- Floor and end walls of the fork-shaped joint in which a truck's tiller arm tilts.
- Datum: the tilt axis. "Ahead" is toward the operator.
- Below: the tiller shaft's flange, Ø78, top at 53 under the axis. Two cables, Ø5 and Ø3, come up through its centre.
- At the sides: two cheeks with inner faces 37 from the middle. Their outline reaches 53 ahead, 55 behind and 53 down, with lower corners of radius 39.
- The arm is hollow, with side walls whose inner faces are 33 from the middle. Its front wall stands 38 to 41 ahead and starts 47 over the axis. It tilts 65° ahead, and its walls then sweep down past the front of the joint. A spring lifts it upright again, where its side walls meet a Ø8 stop pin that runs from cheek to cheek, 33 behind and 15 over the axis.
- A flat switch sits inside the rear wall: two M3 screws, 26.5 to the right, at 4 under and 6 over the axis.
- A lean on the grips puts 190 N m into the flange.
- 200 a year.

Floor, front and back can be one strip of 4 mm S235, bent into a U and welded between the cheeks. That ties them together over a long seam and closes the joint below, but for two slots at the front, and behind up to 26 over the axis.

The strip is 74 wide, the distance between the cheeks. Its outside follows their lower corners, so the bends have an inside radius of 35. Between the bends 28 mm of the floor stay flat and are welded to the shaft's flange.

The front is the delicate part. When the arm tilts, its walls pass there, so the strip narrows to 63 and goes inside the arm with 1.5 to spare on each side. The front wall also ends only 6 over the axis. The rear wall reaches 26, enough for the switch, whose two 3.4 holes are cut in it.

So the strip alone leaves the joint open to fingers in front and, over the rear wall, behind. With the arm upright, a gap 41 high is left between the strip's front wall and the arm's, and a slot of 5.5 runs down each side of the strip. As the arm is lowered, its front edge passes 7 from the strip's and can shear a finger. Behind, a finger can reach over the rear wall to the stop pin while the arm is down, and the arm's side walls crush it there when the spring lifts them. A folding rubber gaiter therefore has to enclose the joint, and it is asked of the tiller arm's designer. It is clamped round the Ø78 flange and round the arm 60 over the axis, by bands up to 12 wide. Its folds stand outward, clear of the cheeks, but stay within 110 of the shaft's axis, short of a knob on the deck. Behind, they let it grow 60 longer as the arm goes down. It may hold the arm back by 1 N m at most, so that the spring still lifts it upright. It is slipped up the arm before the arm goes between the cheeks, and pulled down over them once the pins are in. The cup needs no change for it, but the joint must not be used without it.

A Ø12 hole in the floor takes a grommet for the cables. The blank is laser cut, bent, drilled for the switch and tumbled.

The model, in build123d:

```python
"""Clevis cup. About the pivot. Its front is narrow, so that the arm's sides swing past."""

import math
from build123d import *

CLEAR = {3: 3.4, 4: 4.5, 5: 5.5, 6: 6.6, 8: 9, 10: 11, 12: 13.5, 16: 17.5}  # ISO 273 medium


def pm(v):
    return (-v, v)


CUP_R = 53
CUP_T = 4
CUP_GAP = 37
PITCH_SWITCH_X = 26.5
PITCH_SWITCH_HOLES = (-4, 6)
UP = (Align.CENTER, Align.CENTER, Align.MIN)
CUT = Mode.SUBTRACT


def sin(a):
    return math.sin(math.radians(a))


def tan(a):
    return math.tan(math.radians(a))


def outline(*points):
    """A face through corners (u, v), or (u, v, radius) where the corner is rounded."""
    corners = []
    for k, p in enumerate(points):
        here = Vector(p[0], p[1])
        if len(p) < 3 or not p[2]:
            corners.append([here])
            continue
        a, b = ((Vector(q[0], q[1]) - here).normalized() for q in (points[k - 1], points[(k + 1) % len(points)]))
        half = a.get_angle(b) / 2
        corners.append([here + a * p[2] / tan(half), here + (a + b).normalized() * (p[2] / sin(half) - p[2]), here + b * p[2] / tan(half)])
    edges = []
    for this, after in zip(corners, corners[1:] + corners[:1]):
        if len(this) == 3:
            edges.append(Edge.make_three_point_arc(*this))
        if (after[0] - this[-1]).length > 1e-5:
            edges.append(Edge.make_line(this[-1], after[0]))
    face = Face(Wire(edges))
    return face if face.normal_at().Z > 0 else -face


def shifted(points, d):
    """An open line of corners moved d to its left."""
    p = [Vector(q[0], q[1]) for q in points]
    left = [Vector(-(b - a).Y, (b - a).X).normalized() for a, b in zip(p, p[1:])]
    return [tuple(q + (m + n) * d / (1 + m.dot(n)))[:2] for q, m, n in zip(p, left[:1] + left, left + left[-1:])]


def strip(points, t, r):
    """The section of bent sheet: one face runs through the corners, the metal lies to its left, and r (or a corner's third number) is the inside radius."""
    near, far = [points[0][:2]], shifted(points, t)
    for k in range(1, len(points) - 1):
        a, b, c = points[k - 1:k + 2]
        left, inside = (b[0] - a[0]) * (c[1] - b[1]) > (b[1] - a[1]) * (c[0] - b[0]), b[2] if len(b) > 2 else r
        near.append((*b[:2], inside + t * left))
        far[k] = (*far[k], inside + t * (not left))
    return outline(*near, points[-1][:2], *reversed(far))


def block(x0, x1, y0, y1, z0, z1, mode=Mode.ADD):
    with Locations(((x0 + x1) / 2, (y0 + y1) / 2, (z0 + z1) / 2)):
        Box(abs(x1 - x0), abs(y1 - y0), abs(z1 - z0), mode=mode)


def toward(at, way):
    """A place whose z axis points that way."""
    return Location(Plane(at, z_dir=way))


def post(d, length, points, way=(0, 0, 1), mode=Mode.ADD):
    with Locations(*[toward(p, way) for p in points]):
        Cylinder(d / 2, length, align=UP, mode=mode)


def drill(d, depth, points, way=(0, 0, -1)):
    post(d, depth, points, way, CUT)


def slab(face, t, plane=Plane.XY, mode=Mode.ADD):
    extrude(plane * face, t, dir=plane.z_dir, mode=mode)


def across(face, width, x=0, mode=Mode.ADD):
    """Extrudes a side view (y, z) across the width, about x."""
    slab(face, width, Plane.YZ.offset(x - width / 2), mode)


def cup_line():
    return [(-CUP_R, 6), (-CUP_R, -CUP_R), (CUP_R, -CUP_R), (CUP_R, 26)]


with BuildPart() as cup:
    across(strip(cup_line(), CUP_T, 35), 2 * CUP_GAP)
    for x in pm(CUP_GAP):
        block(x - 5.5, x + 5.5, -CUP_R - 1, -12, -CUP_R - 1, 10, CUT)
    drill(12, CUP_T, [(0, 0, CUP_T - CUP_R)])
    drill(CLEAR[3], CUP_T, [(PITCH_SWITCH_X, CUP_R, z) for z in PITCH_SWITCH_HOLES], (0, -1, 0))

result = cup.part
```
